- One of two side plates of the lever that straddles the other in parallel jaw pliers. Make 5,000 a year.
- Positions are from the pivot axis, x rearward along the handle and y outward. Heights are from the tool's mid-plane.
- The other lever's plate swings 49° beneath it; its outer face is at height 7.15 round the pivot. Keep 0.15 clear.
- The pivot shank is 6.88 mm and turns with this lever; its head starts at height 9.5.
- Jaw pin: 5.94 mm at (−21.83, −5.44). Guide pin: 3.94 mm at (21.83, 5.44). At both, a jaw face lies at height 5 and needs 0.15 play, and the pin's retainer seats at height 7.2.
- Spacer at (94, 5.5): shoulder at height 3, end 2.4 mm, set flush.
- A handle pocket grips the rear: y = 0.06 to 14.5 at x = 58, 0.36 to 11.95 at x = 90, closed at x = 131.5. Its floor has a window from x = 47 to 57.
- Loads on this plate: hand 200 N at x = 85, jaw pin 1,330 N, guide pin 430 N.

Three heights are asked of one plate: 5.15 at the pins, 7.3 over the pivot and 3 in the handle. I fold them into 2 mm C45 strip with three joggles of 2.15 mm each, struck together before hardening. Inside radii are 3 mm, so the strip bends without cracking.

The joggles bend sideways under load, so they are the weak places. The neck behind the pivot carries the whole squeeze, and its joggle is eased to 20°; the other two are 30°. The inner edge sweeps into the neck with a radius of 16 mm, and the outer edge into the waist with 13 mm, to avoid a notch at the folds. The neck's outer edge, which the squeeze stretches, turns with only 5 mm in the middle of its joggle. The stress at the folds needs a test.

The pins sit in flat metal clear of the joggles, so their retainers seat squarely. The tang is 0.05 mm proud of the pocket at each edge, with a 0.6 mm barb as a catch. A 4 mm countersink takes the spacer's end.

The part in CadQuery (millimetres):

```python
"""Outer cheek upper, built upside down: the brief's heights run toward -z."""

import cadquery as cq
from math import cos, radians, sin, tan

PIN_RADIUS = 22.5
PIN_ANGLE = 14  # from the line through both pins and the pivot to the handle
JAW_PIN_D, GUIDE_PIN_D = 6, 4
PIVOT_D = 7
SIDE_PLAY = 0.15
JAW_T = 10
SHEET, EAR_R, CHEEK_L = 2, 6.2, 150
JOGGLE, JOGGLE_ANGLE, BEND_R = SHEET + SIDE_PLAY, 30, 3
BEND_SKEW = 25  # the bend lines stand square to this direction
EAR_AT, NECK_AT, TANG_AT = -14.7, 14.6, 33.5  # middles of the joggles, along that direction
NECK_ANGLE = 20  # the neck carries the whole squeeze, so its joggle is gentler
CHEEK_IN = [(0, -10.3, 20), (3.2, -9.5, 1), (3.7, -6.8, 1), (9, -5.6, 1)]
CHEEK_OUT = [(28, 21.5, 3), (13.3, 15.9, 1), (10.5, 12, 5), (5.5, 10, 3), (2.2, 11.7, 1), (-5, 9.1, 15)]
OUTER_NECK, OUTER_WAIST = (14.5, -0.4, 16), (-14.4, 0.5, 13)
TANG_END = 131
TANG_IN = [(30, -0.25, 0), (TANG_END, 0.7, 1.5)]
TANG_BACK = [(TANG_END, 4.6, 1.5), (90, 12, 10), (46, 15.5, 10)]
BARB_L, BARB_H, BARB_ROOM = 8, 0.6, 0.15  # a safety catch, which clicks into the grip's window
SPACER_AT, SPACER_HOLE, SINK_D = (94, 5.5), 2.5, 4  # countersunk, so that the grip slides over the set heads
WINDOW_X = 47


def polar(r, angle):
    return r * cos(radians(angle)), r * sin(radians(angle))


JAW_HOLE, GUIDE_HOLE = polar(-PIN_RADIUS, PIN_ANGLE), polar(PIN_RADIUS, PIN_ANGLE)
CHEEK_Z = JAW_T / 2 + SIDE_PLAY  # a cheek's inner face, at the pins
TANG_Z = CHEEK_Z - JOGGLE


def round_corners(sketch, corners):
    for x, y, r in corners:
        if r:
            sketch = sketch.vertices(cq.selectors.NearestToPointSelector((x, y, 0))).fillet(r).reset()
    return sketch


def edge_y(corners, x):
    (x0, y0, _), (x1, y1, _) = corners
    return y0 + (y1 - y0) * (x - x0) / (x1 - x0)


def tang_in(x):
    return edge_y(TANG_IN, x)


def cheek_outline():
    """The outline that a lever's two cheeks share."""
    (ear_x, ear_y), x = JAW_HOLE, WINDOW_X + BARB_ROOM
    barb = [(x, tang_in(x), 0), (x, tang_in(x) - BARB_H, 0), (x + BARB_L / 2, tang_in(x) - BARB_H, 0), (x + BARB_L, tang_in(x + BARB_L), 0)]
    corners = [(ear_x, ear_y - EAR_R, 0), *CHEEK_IN, OUTER_NECK, TANG_IN[0], *barb, TANG_IN[1], *TANG_BACK, *CHEEK_OUT, OUTER_WAIST, (ear_x, ear_y + EAR_R, 0)]
    outline = cq.Sketch()
    for start, end in zip(corners, corners[1:]):
        outline = outline.segment(start[:2], end[:2])
    outline = outline.arc(corners[-1][:2], (ear_x - EAR_R, ear_y), corners[0][:2]).assemble()
    return round_corners(outline, corners)


# Place, rise and angle of each joggle, from the ear to the tang
JOGGLES = [(EAR_AT, JOGGLE, JOGGLE_ANGLE), (NECK_AT, -JOGGLE, NECK_ANGLE), (TANG_AT, -JOGGLE, JOGGLE_ANGLE)]


def joggled(side):
    """A whole sheet, as the joggles fold it."""
    z = CHEEK_Z + SHEET / 2
    path = [(-CHEEK_L, side * z)]
    for at, rise, angle in JOGGLES:
        run = JOGGLE / tan(radians(angle))
        path += [(at - run / 2, side * z), (at + run / 2, side * (z + rise))]
        z += rise
    path.append((CHEEK_L, side * z))
    middle = cq.Wire.makePolygon([cq.Vector(x, CHEEK_L, h) for x, h in path]).fillet(BEND_R + SHEET / 2)
    return (
        cq.Workplane("XZ", origin=(0, CHEEK_L, 0))
        .add(middle)
        .toPending()
        .offset2D(SHEET / 2)
        .extrude(2 * CHEEK_L)
        .rotate((0, 0, 0), (0, 0, 1), BEND_SKEW)
    )


side = -1

part = (
    cq.Workplane("XY")
    .placeSketch(cheek_outline())
    .extrude(side * JAW_T)
    .intersect(joggled(side))
)
for at, d in (((0, 0), PIVOT_D), (JAW_HOLE, JAW_PIN_D), (GUIDE_HOLE, GUIDE_PIN_D)):
    part = part.pushPoints([at]).hole(d)

spacer_plane = cq.Plane((*SPACER_AT, side * (TANG_Z + SHEET)), (1, 0, 0), (0, 0, side))
part = part.copyWorkplane(cq.Workplane(spacer_plane)).cskHole(SPACER_HOLE, SINK_D, 90, 2 * SHEET)

result = part
```
